On each pipe support a horizontal lifting screw is turned by a handwheel, and its two ends need holding above a 9.5 mm thick chassis plate. The screw's axis is 42.5 mm above the plate. Each end runs in a bought flanged bush, 22 mm outside and 16 mm long in all, whose 28 mm flange faces the middle of the screw. Two M8 x 20 screws come up through the plate, 21 mm to each side of the axis. The pipe's weight does not pass through here, only the screw's own and the pull of a hand, up to about 250 N sideways, though a nut comes to rest against the bush at the end of its range. Slag and dust are about. Eight go into a machine, 480 a year.

With so little to carry, the size follows from the bush and the screws. A block sawn from S235 bar, 63.5 x 15.9 mm and 64 mm high, does it without welding.

The bar's 15.9 mm thickness supports the whole of the bush's body. The bore is reamed to 22 mm at 42.5 mm above the foot, with a small chamfer at the mouth so that the bush presses in straight, and 10.5 mm of metal remains above it. The M8 threads enter from below, 14 mm deep; the screws use 10.5 of that after the chassis. At 21 mm from the middle they pass well clear of the bore and leave nearly 7 mm to the block's ends.

Both screws stand in one line, so the block resists tipping along the lifting screw over only 8 mm. The end of the range is to be reached gently, not wound up hard. Zinc plating keeps rust off, with the seat masked.

CAD program (FreeCAD, mm):

```python
"""Screw stand."""

import FreeCAD as App
import Part
from FreeCAD import Vector

Z = Vector(0, 0, 1)
NY = Vector(0, -1, 0)
SIDES = (-1, 1)
PLATE_10 = 9.53
BAR_16 = 15.875
BAR_64 = 63.5
PITCH = {3: 0.5, 4: 0.7, 5: 0.8, 6: 1, 8: 1.25, 10: 1.5, 12: 1.75, 16: 2}
POINT = 0.3  # length of a 118 degree drill point, in diameters
LEAD_IN = 0.4  # chamfer at the mouth of a seat
TROLLEY_Z = 270
CHASSIS_TOP = TROLLEY_Z + PLATE_10
SCREW_Z = 322
BUSH = (16, 22, 16, 28, 3)  # flanged sintered bush: bore, outside, length, flange, its thickness
STAND_SCREW_Y = 21


def tapped(size, points, along, depth, through=False, pitch=None):
    """Threads of that depth, blind or through a wall; a negative pitch is left-handed."""
    lead = abs(pitch or PITCH[size])
    thread = depth + 2.2 * lead * through
    return [dict(points=points, along=along, d=round(size - lead, 1), depth=thread + 2.5 * lead, tap=size, tap_depth=thread)]


def reamed(d, points, along, depth):
    """Holes to H7 through a wall, with a lead-in."""
    return [dict(points=points, along=along, depth=depth + 2.5, ream=d, sink=d + 2 * LEAD_IN)]


def drill(shape, holes):
    """Cuts a list of holes into a shape."""
    for hole in holes:
        d = hole.get("ream") or hole["d"]
        along = hole["along"]
        depth = hole["depth"]
        for point in hole["points"]:
            shape = shape.cut(Part.makeCylinder(d / 2, depth, point, along))
            if hole.get("tap"):
                shape = shape.cut(Part.makeCylinder(hole["tap"] / 2, hole["tap_depth"], point, along))
            if hole.get("sink"):
                shape = shape.cut(Part.makeCone(hole["sink"] / 2, d / 2, (hole["sink"] - d) / 2, point, along))
            shape = shape.cut(Part.makeCone(d / 2, 0, POINT * d, point + along * depth, along))
    return shape.removeSplitter()


SCREW_HEIGHT = SCREW_Z - CHASSIS_TOP
STAND_L = 64
SCREW_STAND_HOLES = reamed(BUSH[1], [Vector(0, BAR_16 / 2, SCREW_HEIGHT)], NY, BAR_16) + tapped(8, [Vector(side * STAND_SCREW_Y, 0, 0) for side in SIDES], Z, 14)
width = BAR_64
height = BAR_16
length = STAND_L
holes = SCREW_STAND_HOLES

piece = Part.makeBox(width, height, length, Vector(-width / 2, -height / 2, 0))
result = drill(piece, holes)
Part.show(result)
```
